A small servo motor is bolted through a 5 mm web and must slide 1 mm either way to tension its toothed belt. Its four M4 screws come from the motor's side, on a circle of 46 mm at 45 degrees to the sides, and pass slots in the web; 14 mm long, they have 5 mm of motor flange under their heads. On the far side something has to take their threads where no spanner fits. Centred on the motor's shaft, the space there is 41 mm high, and a pulley hub of 16 mm comes to within 2.5 mm of the web. Away from the belt's other pulley the space ends 22 mm from the shaft's middle position, with corners of 5.5 mm radius. The belt pulls with about 28 N plus its tension. We build 20 a year.

Four loose nuts would need holding inside the belt's cover, so one plate carries all four threads. The screws keep it from turning, and it travels with the motor when the belt is tensioned.

It is laser-cut from 3 mm steel and tapped M4. That gives 3 / 0.7 = 4.3 turns, which I trust in steel more than in aluminium for screws that are loosened again and again. The stack is 5 + 5 + 3 = 13 mm, so a 14 mm screw fills the thread.

At 40 mm square it fits the 41 mm space and leaves 1.6 mm of metal outside each hole. Slid 1 mm outward, it stays 1 mm from the end wall, and its corners, rounded to 4 mm, clear those of the space by 0.4 mm. The pulley's hub reaches into the plate's thickness, so the middle has a 20 mm hole, 2 mm clear all round.

The model, in FreeCAD:

```python
"""Nut plate."""

import math
import FreeCAD as App
import Part
from FreeCAD import Vector


def polar(radius, angle, centre=(0, 0)):
    return (centre[0] + radius * math.cos(math.radians(angle)), centre[1] + radius * math.sin(math.radians(angle)))


CENTRE = [(0, 0)]
SERVO_HOLES = [polar(23, a) for a in (45, 135, 225, 315)]
NUT_PLATE_W = 40
NUT_PLATE_T = 3


def drill(shape, points, d, depth):
    return shape.cut([Part.makeCylinder(d / 2, depth, Vector(x, y, 0)) for x, y in points])


part = Part.makeBox(NUT_PLATE_W, NUT_PLATE_W, NUT_PLATE_T, Vector(-NUT_PLATE_W / 2, -NUT_PLATE_W / 2, 0))
corners = [e for e in part.Edges if abs(e.CenterOfMass.z - NUT_PLATE_T / 2) < 1e-6]
part = part.makeFillet(4, corners)
part = drill(part, CENTRE, 20, NUT_PLATE_T)
part = drill(part, SERVO_HOLES, 4, NUT_PLATE_T)

result = part
Part.show(result)
```
